- Middle of a heated lid's front and top: it holds the window and lets vapour out.
- Datum: weighing post's axis at the bench; x right, y rearward, z up, mm.
- Directly below, hot vapour rises from a 34 mm flue at the datum, z 168; the drying space runs at up to 199 °C. Fingers must be kept out.
- Lid shell: a recess 2.5 deep, 126 wide to y 6, narrowing to 91 at y 85. Its floor is open for vapour from y −40 to 49, within x ±41 as far as y 3 and narrowing to ±31 at the rear. For the window it is also open within x ±50, everywhere forward of y −60. Sockets, 7 across, at (±48, −47) and (±42, 52), with floors at z 170; 2.9 mm thread-forming screws come from below and end at z 176.5.
- Glass pane, 92 × 36 × 3, behind the bowed front: centre of its front face y −71, z 145.5, leaning back 5°. About 82 × 29 must be clear.
- The housing's front notch, 96 wide at its floor, z 113, must be filled without contact.
- Wiped with 70% ethanol; 3,000 a year.

Vapour from a space at 199 °C meets this part first, so it is PPS with 40% glass, which stays stiff well above that. It is moulded, because louvres, window seat and bosses belong to one curved skin. The skin is 2.5 mm thick and lies flush with the shell.

Eighteen rows of slots, each 2.6 mm wide, let the vapour out. Together they open about 32 cm² against 9 cm² for the flue, so they don't throttle it, and no finger fits through. A 4 mm rib down the middle halves the free length of the bars.

The front is bowed but the pane is flat. Behind the opening the wall therefore thickens to a land, 4.3 mm at the middle, which is flat so that the glass can lie in silicone without strain. Beyond x ±43.5 the full 2.5 mm of bowed skin would stand proud of the land, and reach 0.2 mm into the glass at the pane's ends. There the skin is cut back to the land's plane, so the seat is flat over its full width of 94 mm, which leaves 2.2 mm of wall at the ends. The cut runs on down to the lower edge, so that it leaves no undercut in the mould.

A tongue reaches down into the housing's notch and stops 1.5 mm above its floor, with 1.4 mm at each side, so the lid shuts freely. Four 6 mm bosses drop into the shell's sockets and take the screws, which leaves the outside plain.

The model, in build123d:

```python
"""Hood insert. The origin lies on the bench, 172 in front of the brief's datum: y here is the brief's y plus 172."""

import math
from functools import cache
from build123d import *

DRAFT = 1
HOT_WALL = 2.5
BOSS_D = 6
PILOT_D = 2.2
RIM_Z = 123
DECK_Z = 133
RIM = [(-40, RIM_Z, 0), (222, RIM_Z, 10), (254, DECK_Z, 10), (380, DECK_Z, 0)]
NOTCHES = [(48, 113), (13, 105.5)]  # half width and floor; the first is the housing's front notch, the second isn't used here
HOOD, HOOD_GAP, HOOD_LEAN, HOOD_EDGE = (92, 95, 320.5, 9, 520), 1.2, 5, 6
CROWN_Y, CROWN_Z, CROWN_ACROSS, CROWN_ALONG = 225, 183.5, 560, 2400
INSERT = [(62.7, 70), (62.7, 178), (45, 257)]
VENT, VENT_PITCH, VENT_SLOT, VENT_RIB = [(38.5, 135), (38.5, 175), (28.5, 218)], 4.8, 2.6, 4
WINDOW, WINDOW_Z, PANE = (82, 29), 145.5, (92, 36, 3)
PANE_SEAT = Plane(origin=(0, 101.3, WINDOW_Z)).rotated((90 - HOOD_LEAN, 0, 0))
INSERT_SCREWS = [(-48, 125), (48, 125), (-42, 224), (42, 224)]
CEILING_Z = 163
SKIN_GAP = 4
SKIN_T = 1
SKIN_Z = CEILING_Z + SKIN_GAP
SOCKET_FOOT = SKIN_Z + SKIN_T
CUT, KEEP = Mode.SUBTRACT, Mode.INTERSECT
TO_FRONT = (90, 0, 0)


def lean(height, angle=DRAFT):
    return height * math.tan(math.radians(angle))


def plan(outline, inset=0):
    """An outline with a bowed front and round corners."""
    half, front, rear, corner, bow = outline
    with BuildSketch() as s:
        with Locations((0, rear - inset)):
            Rectangle(2 * (half - inset), 400, align=(Align.CENTER, Align.MAX))
        with Locations((0, front + bow)):
            Circle(bow - inset, mode=KEEP)
        fillet(s.vertices(), corner - inset)
    return s.face()


def mirrored(points, radius, grow=0):
    """An outline from the corners of its right half."""
    with BuildSketch() as s:
        Polygon(*points, *[(-x, y) for x, y in points[::-1]], align=None)
        if grow:
            offset(amount=grow, kind=Kind.INTERSECTION)
        fillet(s.vertices(), radius + grow)
    return s.face()


def prism(face, z0, z1, draft=DRAFT):
    """The face at z0, drawn to z1 and narrowing by the draft."""
    face = face.moved(Location((0, 0, z0)))
    return Solid.extrude_taper(face if face.normal_at().Z * (z1 - z0) > 0 else -face, (0, 0, z1 - z0), draft)


def under(line, dz=0, dy=0):
    """All that lies under a side line."""
    with BuildPart() as p:
        with BuildSketch(Plane.YZ) as s:
            Polygon((380 + dy, -40), *[(y + dy, z + dz) for y, z, _ in line[::-1]], (-40 + dy, -40), align=None)
            for y, z, radius in line:
                if radius:
                    fillet(s.vertices().sort_by_distance((y + dy, z + dz, 0))[0], radius)
        extrude(amount=160, both=True)
    return p.part


def block(x, y, z):
    return Solid.make_box(x[1] - x[0], y[1] - y[0], z[1] - z[0], Plane((x[0], y[0], z[0])))


def pegs(places, d, z0, z1, draft=DRAFT):
    """Upright cones, d across at z1 and widening toward z0."""
    r, high = d / 2, abs(z1 - z0)
    seats = [Plane((x, y, z0), z_dir=(0, 0, z1 - z0)) for x, y in places]
    return [Solid.make_cone(r + lean(high, draft), r, high, s) if draft else Solid.make_cylinder(r, high, s) for s in seats]


def boss(places, root, tip):
    """Feature: bosses for thread-forming screws."""
    add(pegs(places, BOSS_D, root, tip))
    add(pegs(places, PILOT_D, tip, root + math.copysign(1, tip - root), 0.6), mode=CUT)


def notch(half, floor, y1, grow=0):
    with BuildPart() as p:
        with BuildSketch(Plane.XZ.offset(-80)):
            Polygon(*[(s * (half + grow + lean(z - floor, 8)), z) for s, z in ((-1, floor - grow), (1, floor - grow), (1, 135), (-1, 135))], align=None)
        extrude(amount=80 - y1)
    return p.part


def crown_z(x, y):
    return CROWN_Z - x**2 / (2 * CROWN_ACROSS) - (y - CROWN_Y) ** 2 / (2 * CROWN_ALONG)


@cache
def hood_body(inset=0):
    def sag(i, radius):
        return (-1 if i else 1) * 150**2 / (2 * radius)

    crown = Face.make_bezier_surface([[(150 * i, CROWN_Y + 150 * j, CROWN_Z - inset + sag(i, CROWN_ACROSS) + sag(j, CROWN_ALONG)) for j in (-1, 0, 1)] for i in (-1, 0, 1)])
    with BuildPart() as p:
        add(Solid.extrude(crown, (0, 0, -100)))
        for z in (105, 195):
            with BuildSketch(Plane.XY.offset(z)):
                add(plan((HOOD[0], HOOD[1] + lean(z - RIM_Z, HOOD_LEAN - DRAFT), *HOOD[2:]), inset + lean(z - RIM_Z)))
        loft(ruled=True, mode=KEEP)
        fillet([e for e in p.edges() if e.bounding_box().min.Z > 150], HOOD_EDGE - inset)
    return p.part


def insert_field(grow=0):
    return prism(mirrored(INSERT, 5, grow), CROWN_Z + 1, 110, 4)


def vent_half(y):
    (x0, y0), (x1, y1) = VENT[1:]
    return min(x0, x0 + (x1 - x0) * (y - y0) / (y1 - y0))


def window_opening():
    with BuildSketch() as s:
        RectangleRounded(WINDOW[0] + 1, WINDOW[1] + 1, 2)
    return prism(s.face(), 0, -13, 3).moved(Location((0, HOOD[1] - 3, WINDOW_Z), TO_FRONT))


half, floor = NOTCHES[0]
with BuildPart() as p:
    add(hood_body())
    add(insert_field(), mode=KEEP)
    land = block((-PANE[0] / 2 - 1, PANE[0] / 2 + 1), (80, 112), (RIM_Z + 3, 190)).split(PANE_SEAT)
    add(hood_body(HOT_WALL) - land, mode=CUT)
    # Beside the land the bowed skin is cut back to the seat's plane, and on down to the lower edge to leave no undercut
    proud = block((-PANE[0] / 2 - 1, PANE[0] / 2 + 1), (80, 112), (floor, WINDOW_Z + PANE[1] / 2 + 1)).split(PANE_SEAT, Keep.BOTTOM)
    add(proud, mode=CUT)
    add(under(RIM, HOOD_GAP) - notch(half - 1.2, floor + 1.5, 115), mode=CUT)
    for spot in INSERT_SCREWS:
        boss([spot], crown_z(*spot) - HOT_WALL / 2, SOCKET_FOOT + 2)
    add(window_opening(), mode=CUT)
    with BuildSketch(Plane.XY.offset(CROWN_Z)):
        for i in range(int((VENT[2][1] - VENT[0][1]) / VENT_PITCH) + 1):
            y = VENT[0][1] + i * VENT_PITCH
            with Locations((0, y)):
                Rectangle(2 * vent_half(y), VENT_SLOT)
        Rectangle(VENT_RIB, 500, mode=CUT)
    extrude(amount=-10, mode=CUT)

result = p.part
```
